- Shuts a window in a robot's hollow forearm, one above and one below, to keep coolant mist from the motors inside.
- Datum: the centre of a flat recess in the forearm, 98 × 66 mm with 8 mm corners, 1.5 mm deep.
- Window: from −33 to +11 mm lengthwise and −22 to +20 mm across.
- Threads: M4 at ±41 lengthwise, ±25 across.
- A rubber gasket of the plate's own outline lies underneath, 0.8 mm thick when squeezed.
- Button screw heads are 2.2 mm high. With them, nothing may stand more than 4 mm above the forearm, which enters a narrow machine door.
- No load but the gasket's push.
- 3,000 a year.

Height limits the thickness. The gasket and recess leave the plate's underside 0.7 mm below the forearm's surface. A 1.52 mm sheet with its screw heads then stands 3.0 mm proud; 2.28 mm sheet would reach 3.8 mm, only 0.2 mm inside the limit.

The plate is a flat laser-cut piece of S235, powder coated against the mist. At 96 × 64 mm with 7 mm corners it has 1 mm of play all round in the recess. Four 4.5 mm holes sit 7 mm in from the edges, well outside the window, so the gasket seals on an unbroken band.

Holes and outline are symmetrical about the centre. The same plate therefore fits above and below, either way round, and cannot be fitted wrongly.

CAD program (CadQuery, mm):

```python
"""Forearm plate. x runs lengthwise, y across. The recess's centre lies at x = 535, y = -36; z = 0 is the plate's underside."""

import cadquery as cq

THIN = 1.52
CLEARANCE = {3: 3.4, 4: 4.5, 5: 5.5, 6: 6.6, 8: 9, 10: 11, 12: 13.5, 16: 18}  # ISO 273


def grid(us, vs):
    return [(u, v) for u in us for v in vs]


PLATE_OUTLINE = [(487, -68), (583, -68), (583, -4), (487, -4)]
FOREARM_PLATE_BOLTS = grid((494, 576), (-61, -11))


def make_forearm_plate():
    return (
        cq.Workplane("XY")
        .polyline(PLATE_OUTLINE)
        .close()
        .extrude(THIN)
        .edges("|Z")
        .fillet(7)
        .pushPoints(FOREARM_PLATE_BOLTS)
        .circle(CLEARANCE[4] / 2)
        .cutThruAll()
    )


result = make_forearm_plate()
```
